Both ends of a low vehicle need a rubbing guard round the foot of the nose; that makes 24 a year. It takes knocks from trolleys and kerbs. It is not a safety sensor.

Datum: floor, end face (y backwards), vehicle's middle (x). The outline it must follow: end face to x = ±716, 45 degrees to (±800, 84), straight to y = 169, 45 degrees to (±755, 214), then inwards to the frame at x = ±701.

The nose's floor plate follows the end, the chamfers beside it and the sides 6 behind that outline, at z = 50 to 56. Six fixing lugs meet the guard's inside at its foot: x = ±250 and ±600 on the end, y = 145 on each side.

Keep above z = 40 for ground clearance and below 100 for a laser scanner's view. The scanner stands in one of the chamfers beside the end face, from z = 63 up, with its front 6 behind the outline. This front, 80 wide with its display, looks out from z = 75 up. People's shins and hands meet the edges.

One continuous strip has no joints for a trolley to catch on. I take S355, 4 mm thick, laser cut and folded eight times by 45 degrees, from the ends inwards.

The outside follows the given outline with R8 corners. Behind it, 2 mm remain to the floor plate's edge, so a hard knock at the plate's height closes that gap and passes into the plate instead of bending the strip further. Above z = 56 no plate backs the strip, and a hard knock there can still bend its top inwards.

The strip stands from z = 45 to 97, inside the limits. Each chamfer beside the end face has a notch 84 wide, down to z = 60, and one of them frees the scanner's display. For the display alone z = 72 would do, but from z = 63 to 72 the strip would then stand only 2 mm before the scanner, and a hard knock would drive it against the scanner's front. At z = 60 the notch ends 3 below the scanner, and the 15 mm of strip under it still cover the plate's edge. The ends turn in behind the nose and stop 1 mm from the frame, so no free end points outwards.

The cut edges along both faces are broken by 0.3. The strip is too long for a deburring drum, so this is done by hand while it is flat. Eight outward corners, two at each notch's mouth and two at each end of the strip, could cut a shin or a hand if they were left square across the thickness. They are rounded to R5 in the laser cut.

The part in build123d (millimetres):

```python
"""Bumper. z = 0 is the floor and x = 0 the vehicle's middle. Here y runs outwards and the end face is at y = 1600, so the brief's y is 1600 minus this one."""

import math
from build123d import *

END = 1600
SIDE = 800
WAIST = 705  # half width between the noses, so that the corner scanners see along the sides
NOSE_BACK = 1386
OUTER_CHAMFER, INNER_CHAMFER, CORNER_R = 84, 45, 8
GROUND_GAP = 45
SKIN = 2
EDGE_BREAK = 0.3  # on the cut edges along both faces, by hand before coating
BUMPER_T, BUMPER_TOP = 4, 97
NOTCH_W, NOTCH_Z = 84, 60  # its floor lies 3 below the scanner
OUTWARD_R = 5  # on the outward corners at the notches' mouths and the strip's ends, in the laser cut
FRAME_X = WAIST - 2 * SKIN


def both(half):
    """An outline's first half, continued through its mirror image."""
    return half + [(-x, y) for x, y in reversed(half)]


def toward(a, b, distance):
    p = Vector(a) + (Vector(b) - Vector(a)).normalized() * distance
    return p.X, p.Y


def inset(line, by):
    """An open line moved to its left."""
    points = [Vector(p) for p in line]
    left = [Vector(0, 0, 1).cross(b - a).normalized() for a, b in zip(points, points[1:])]
    moved = [p + (m + n) * (by / (1 + m.dot(n))) for p, m, n in zip(points, left[:1] + left, left + left[-1:])]
    return [(p.X, p.Y) for p in moved]


def folded(line, t, r):
    """The section of a sheet whose outside follows the line, with inside radius r."""
    inner = inset(line, t)
    with BuildSketch() as section:
        with BuildLine():
            for points, radius in ((line, r + t), (inner, r)):
                start = points[0]
                for a, corner, b in zip(points, points[1:], points[2:]):
                    reach = radius * math.tan(math.radians((Vector(corner) - Vector(a)).get_angle(Vector(b) - Vector(corner))) / 2)
                    leg = Line(start, toward(corner, a, reach))
                    start = TangentArc(leg @ 1, toward(corner, b, reach), tangent=leg % 1) @ 1
                Line(start, points[-1])
            Line(line[0], inner[0])
            Line(line[-1], inner[-1])
        make_face()
    return section.sketch


def cut_edges(part):
    """The edges round both sides of a folded sheet: from its two largest faces, on through its bends."""
    rims = {face: face.outer_wire().edges() for face in part.faces()}
    sides = sorted(rims, key=lambda f: f.area)[-2:]
    for face in sides:
        for edge in rims[face]:
            sides += [f for f in rims if f not in sides and edge in rims[f] and f.normal_at(edge @ 0.5).dot(face.normal_at(edge @ 0.5)) > 0.99]
    edges = [e for f in sides for e in rims[f]]
    return [e for e in edges if edges.count(e) == 1]


CORNER = [(WAIST, NOSE_BACK), (SIDE - INNER_CHAMFER, NOSE_BACK), (SIDE, NOSE_BACK + INNER_CHAMFER), (SIDE, END - OUTER_CHAMFER), (SIDE - OUTER_CHAMFER, END)]
BUMPER_LINE = both([(FRAME_X + 1, NOSE_BACK), *CORNER[1:]])
CHAMFER_FACE = Plane(origin=(SIDE - OUTER_CHAMFER / 2, END - OUTER_CHAMFER / 2, 0), x_dir=(-1, 1, 0), z_dir=(1, 1, 0))  # y is up
brushed = True

with BuildPart() as bumper:
    extrude(Plane.XY.offset(GROUND_GAP) * folded(BUMPER_LINE, BUMPER_T, CORNER_R - BUMPER_T), BUMPER_TOP - GROUND_GAP, dir=(0, 0, 1))
    with Locations(*[Location((s * CHAMFER_FACE.origin.X, CHAMFER_FACE.origin.Y, BUMPER_TOP), (0, 0, -s * 45)) for s in (-1, 1)]):  # one of them shows the scanner's display
        Box(NOTCH_W, 3 * BUMPER_T, 2 * (BUMPER_TOP - NOTCH_Z), mode=Mode.SUBTRACT)
    fillet(bumper.edges().filter_by(lambda e: abs(e.length - BUMPER_T) < 0.01 and abs(e.center().Z - NOTCH_Z) > 1), OUTWARD_R)  # the edges across the thickness, except in the notches' floors
    if brushed:
        chamfer(cut_edges(bumper.part), EDGE_BREAK)

result = bumper.part
```
